A porcelain knob has to spin freely on the end of a small hand crank and never come off. Design the pivot that holds it.

The knob is 13 mm long, give or take a few tenths from firing, with a 3.3 mm bore right through and an outer end face 4.6 mm across. The crank's eye is 3 mm thick; its hole is 2.5 mm, opened by a 90° countersink to 3.5 mm on the face away from the knob. That face passes close to a velvet wall, so nothing may stand out of it.

A hand may lean on the middle of the knob with 30 N, square to the pivot. The crank turns at up to 120 rpm, indoors, and fingers touch the outer end. Yearly need: 200.

Porcelain can't be pressed or clamped, so the knob runs loose between a head and the crank's face. The 3 mm journal is 13.8 mm long, which leaves 0.8 mm of end float for the spread in fired length. The head is 4 mm across: it covers the 3.3 mm bore and stays inside the knob's 4.6 mm end face. It is domed, because fingers rub on it.

The journal's shoulder seats on the crank. Behind it a 2.45 mm tail passes through the eye and is riveted into the countersink, so the back finishes flush. The tail is turned straight and 3.26 mm long, and the 0.26 mm that stands out fills the countersink; the model shows the pin after riveting. That calls for a soft, ductile steel, hence C10C.

The tail is the weakest section. With the knob out against the head, 30 N on its middle acts 7.3 mm from the crank, and the tail sees 219 N mm / 1.44 mm³ = 152 MPa, which this steel carries. At 200 a year, turning from bar needs no heading tools.

The model, in build123d:

```python
"""Knob pin, as riveted into the crank. For the pin as turned, with its straight tail, pass riveted=False."""

import math
from build123d import *

def sin(angle):
    return math.sin(math.radians(angle))


def cos(angle):
    return math.cos(math.radians(angle))


SLIP = 0.05  # hubs on drawn rod, rivets and glued pins
WIDE_FLOAT = 0.8  # end float between routed wood or fired porcelain and its neighbour
CRANK_T = 3
KNOB_L = 13
STUD_HEAD_D, STUD_HEAD_H = 4, 1.4
STUD_D, STUD_HOLE, STUD_SINK_D = 3, 2.5, 3.5  # a pivot stud's tail is riveted into a countersink


def stud_profile(journal, grip, riveted=True):
    """Radius and height along a headed pivot stud, from its tail up to its crown. Before riveting the tail is straight, and longer by the metal that fills the countersink."""
    tail, sunk, head = (STUD_HOLE - SLIP) / 2, STUD_SINK_D / 2, STUD_HEAD_D / 2
    spare = round((sunk - tail) * ((sunk**2 + sunk * tail + tail**2) / (3 * tail**2) - 1), 2)
    end = [(0, -grip), (sunk, -grip), (tail, sunk - tail - grip)] if riveted else [(0, -grip - spare), (tail, -grip - spare)]
    return [*end, (tail, 0), (STUD_D / 2, 0), (STUD_D / 2, journal), (head, journal), (head, journal + 0.4),
            *((head * cos(turn), journal + 0.4 + (STUD_HEAD_H - 0.4) * sin(turn)) for turn in (30, 60)), (0, journal + STUD_HEAD_H)]


KNOB_STUD = (KNOB_L + WIDE_FLOAT, CRANK_T)  # journal and grip
profile = stud_profile(*KNOB_STUD)

with BuildPart() as body:
    with BuildSketch(Plane.XZ):
        Polygon(*profile, align=None)
    revolve(axis=Axis.Z)

result = body.part
```
